- Door of a control box on a driverless vehicle. The operator's controls sit in it.
- Datum: the middle of the lower edge of the door's face; x across, height up.
- The box is 325 mm wide and 405 high. Its front rim lies 17 mm behind the door's face and is 20 mm wide at the sides. A gasket between them is 2 mm thick when squeezed.
- The gasket is glued to a frame of 1.5 mm sheet, 322 x 402 outside and 16 wide, which is welded in between the door's flanges, flush with their ends. This frame is a part of its own. The gasket is 6 mm wide and lies 6 mm in from the door's edge.
- Hinges are welded on at the left. Their axis is 4 mm outside the box and 20 mm behind the face.
- Controls at height 281: 22 mm barrels at x -49 and 0, and a 12 mm toggle at x +49 with a locating tab 11 mm left of it and 12 below.
- Two quarter-turn locks, 22 mm barrels, with cams that reach 36 mm, catch the right rim.
- Dust and dripping water.
- 3 a year.

The gasket seals only if the door stays flat between its locks, so the door is a shallow tray and not a flat sheet. Steel of 1.5 mm is laser-cut and all four edges are bent back 15 mm. That stiffens it and fills the 17 mm to the rim, less 2 for the gasket. The left flange also gives the hinges something to be welded to.

The flat is notched at its four corners so that the flanges can be bent. Left open, a notch of 3 x 3 mm leaves the flanges 2.1 mm apart, and dust and dripping water get through it into the tray, behind the gasket. So each corner is TIG-welded shut over its full 15 mm depth and ground to the bends' outside radius of 3 mm before the door is painted. A copper bar held behind the gap keeps the weld from standing out inside, where the gasket's frame has to fit.

The face is 325 x 405, the same as the box, so no edge stands out to catch sleeves.

The locks sit at x 120, heights 96 and 310. From there a 36 mm cam ends 6.5 mm short of the box's outer face and overlaps the rim by 13.5. Two locks, well apart, press the long edge evenly.

Holes for the 22 mm barrels are 22.5 and the toggle's is 12.2. A 3 mm hole takes its tab, so it can't turn. Every hole is cut in the flat before bending.

The part in CadQuery (millimetres):

```python
"""Box door. Origin in the middle of the lower edge of its face, z outward."""

import cadquery as cq

PANEL_HOLE = 22.5  # for 22 mm controls, IEC 60947-5-1
BOX = (325, 405, 153)
BOX_T = 1.5
DOOR_D = 15
CONTROL_V = 281
CONTROL_PITCH = 49
LOCK_X, LOCK_V = 120, (96, 310)
TOGGLE_TAB = (3, -11, -12)  # the hole for the toggle's locating tab: diameter, place

DOOR_HOLES = [
    (PANEL_HOLE, -CONTROL_PITCH, CONTROL_V),
    (PANEL_HOLE, 0, CONTROL_V),
    (12.2, CONTROL_PITCH, CONTROL_V),
    (TOGGLE_TAB[0], CONTROL_PITCH + TOGGLE_TAB[1], CONTROL_V + TOGGLE_TAB[2]),
] + [(PANEL_HOLE, LOCK_X, v) for v in LOCK_V]

bend = 2 * BOX_T

door = (
    cq.Workplane("XY", origin=(0, 0, -DOOR_D))
    .box(BOX[0], BOX[1], DOOR_D, centered=(True, False, False))
    .edges("|Z or >Z")
    .fillet(bend)  # the welds that shut the corners are ground to the bends' radius
    .faces("<Z")
    .shell(-BOX_T)
)

for d, u, v in DOOR_HOLES:
    door = door.cut(cq.Workplane("XY").center(u, v).circle(d / 2).extrude(-BOX_T))

result = door
```
